A drawer-like bin at the back of a floor robot must lock by itself when pushed in and open at the press of a finger. Measure from the bin's rim and from the rear edge of a catch slot in the robot's deck above.

- The deck is 2 mm thick, its underside 2.5 mm above the rim; the slot is 18 mm wide and 4.7 mm long.
- From 11.9 to 17.6 mm behind the edge, the deck's own raised border is hollow and open below, 6 mm high; its outer wall beyond reaches down to the level of the deck's underside.
- The bin's own 2 mm cover has a slot of 16.6 × 4.5 mm, its rear edge 0.1 mm further forward.
- Below it is a shaft 26 mm wide, from 5.2 mm ahead of the edge to 18 mm behind; these are its sizes at the rim, and its walls lean in by 0.6° downward.
- The bin's rear wall, 20 mm behind, has a notch 20.6 mm wide, down to 17.5 mm below the rim.
- A spring, 5.5 mm inside, 26 mm free and of 0.18 N/mm, stands 22.6 mm below the rim and 3.8 mm behind the edge.

A tug on the locked bin may reach 30 N. Yearly need: 50,000.

One sliding piece can be catch, button and guide at once. Acetal suits it, since it slides on the bin's walls without grease.

The body is a hollow block, 25 mm wide and 14.5 mm tall, which leaves at least 0.3 mm to each side wall, even when pressed down. Its height keeps it from tilting when a finger presses the tab, which reaches into the rear notch and ends 0.1 to 0.2 mm inside the wall's outer face, as that too leans in by 0.6° downward.

The nose is 16 mm wide and rises 4.7 mm above the rim, through the full deck. Its front slopes, so pushing the bin in drives it down. Its rear is upright and holds. A 30 N tug acts about 3.5 mm above its root: 6 × 30 × 3.5 / (16 × 4.25²) = 2.2 MPa.

Pressed down by 3 mm, the nose clears the deck by 0.8 mm. The spring then pushes with 1.5 N; a 3.6 mm peg inside keeps it within 1 mm of its place. The block is open below, so a two-plate mould makes it.

The hollow of the deck's border is 17.6 - 11.9 = 5.7 mm long, so any nose that fits the deck's 4.7 mm slot can also spring up into it. There the bin would lock 16 to 18 mm short of home, and on the way out it would catch again unless the tab is held down. The deck's designer is therefore asked for two ribs fore and aft across this hollow, 1.2 mm thick, 5 mm to either side of the slot's middle and level with the deck's underside. The nose is wide enough to slide along both, and they keep it down until it reaches the slot. The latch keeps its shape, but it needs these ribs to lock nowhere but at home.

The model, in CadQuery:

```python
"""Bin latch, placed as in the robot: z is up from the floor, with the bin's rim at 70.5; y runs to the rear, with the rear edge of the deck's slot at 139.2."""

import cadquery as cq

WALL = 2.0
THIN_WALL = 1.6
DRAFT = 0.6
DECK_Z = 73.0  # underside of the deck
SHOULDER_Z = DECK_Z + WALL
RIM_Z = 81.0
BIN_R = 159.3
BIN_Z = 70.5
LATCH_ROOM = (13.0, 134.0)
CATCH_Y = 139.0
CATCH_Z = 56.0


def block(x0, x1, y0, y1, z0, z1, r=0):
    """A block, true to size at z0, extruded up to z1; its sides lean in by the draft."""
    sketch = cq.Sketch().rect(x1 - x0, y1 - y0)
    if r:
        sketch = sketch.vertices().fillet(r).reset()
    return (
        cq.Workplane("XY", origin=((x0 + x1) / 2, (y0 + y1) / 2, z0))
        .placeSketch(sketch)
        .extrude(z1 - z0, taper=DRAFT)
    )


half, front = LATCH_ROOM[0] - 0.5, LATCH_ROOM[1] + 0.35

body = block(-half, half, front, CATCH_Y + 10, CATCH_Z, BIN_Z, 2)

tongue = block(-10, 10, CATCH_Y + 9, 170, CATCH_Z, CATCH_Z + 2.4).intersect(
    cq.Workplane("XY", origin=(0, 0, CATCH_Z)).circle(BIN_R - 0.3).extrude(2.4, taper=DRAFT)
)

catch = (
    cq.Workplane("YZ")
    .polyline([
        (front + 0.4, BIN_Z),
        (CATCH_Y, BIN_Z),
        (CATCH_Y - 0.05, SHOULDER_Z + 0.2),
        (CATCH_Y - 0.8, SHOULDER_Z + 0.2),
        (front + 0.45, BIN_Z + WALL),
    ])
    .close()
    .extrude(9, both=True)
    .intersect(block(-8, 8, CATCH_Y - 10, CATCH_Y + 10, BIN_Z, RIM_Z))
)

hollow = block(
    THIN_WALL - half, half - THIN_WALL,
    front + THIN_WALL, CATCH_Y + 10 - THIN_WALL,
    CATCH_Z, BIN_Z - 2.1, 0.6,
)

post = (
    cq.Workplane(cq.Plane((0, CATCH_Y + 4, BIN_Z - 1), (1, 0, 0), (0, 0, -1)))
    .circle(3.6 / 2)
    .extrude(4, taper=DRAFT)
)

result = body.union(tongue).union(catch).cut(hollow).union(post)
```
